- Door under a robot's hull, through which its electronics come down for service.
- It covers an opening 304 × 194 with 6 mm corners in a 1.5 mm steel floor. The floor is flat for 25 mm round it and can take M4 nuts there.
- A rubber gasket 1.5 thick lies between door and floor.
- The electronics tray stands on the door's inside on four M4 standoffs, at ±141 and ±86 from the opening's centre, screwed from below. It weighs about 1 kg.
- Ground clearance is short: no more than 6 mm may hang below the floor, screws included.
- Splashes, mud and the odd stone from below. Yearly need: 2.

A flat plate hangs down least: 1.3 mm of squeezed gasket, 1.5 mm of steel and a low screw head of 2.2 mm make 5 mm. I use the floor's own gauge of mild steel, cut by laser and painted.

The plate measures 334 × 224 mm, so it overlaps the opening by 15 mm all round. The screws run down the middle of that rim, with gasket on both sides of them. A thin plate bows between its screws and lets go of the gasket, so there are twelve, at most 90 mm apart.

Four more 4.5 mm holes hold the tray's standoffs. With the tray fixed to its door, undoing the twelve screws brings out the electronics in one piece.

The model, in CadQuery:

```python
"""Belly plate. The opening's centre lies at (0, -120); z = 0 is the underside, and z points up into the hull."""

import cadquery as cq

CLEAR = {3: 3.4, 4: 4.5, 5: 5.5, 6: 6.6, 8: 9.0, 10: 11.0}  # ISO 273 medium
EDGE_BREAK = 0.2  # on the cut edges of sheets that a hand meets
HULL_T = 1.5
HATCH_RIM = 15
TRAY = (300, 190)
TRAY_AT = (0, -120)
BELLY = (TRAY[0] + 4, TRAY[1] + 4)
BELLY_SCREWS = [(side * x, TRAY_AT[1] + end * y) for x, y in ((160, 35), (135, 105), (45, 105)) for side in (-1, 1) for end in (-1, 1)]
TRAY_FEET = [(x, TRAY_AT[1] + y) for x in (-141, 141) for y in (-86, 86)]


def belly_outline(rim=0):
    x, y = (size + 2 * rim for size in BELLY)
    return cq.Sketch().rect(x, y).vertices().fillet(6 + rim).reset()


plate = (
    cq.Workplane("XY", origin=(*TRAY_AT, 0))
    .placeSketch(belly_outline(HATCH_RIM))
    .extrude(HULL_T)
    .faces("|Z")
    .edges()
    .chamfer(EDGE_BREAK)
    .faces(">Z")
    .workplane(origin=(0, 0, HULL_T))
    .pushPoints(BELLY_SCREWS + TRAY_FEET)
    .hole(CLEAR[4])
)

result = plate
```
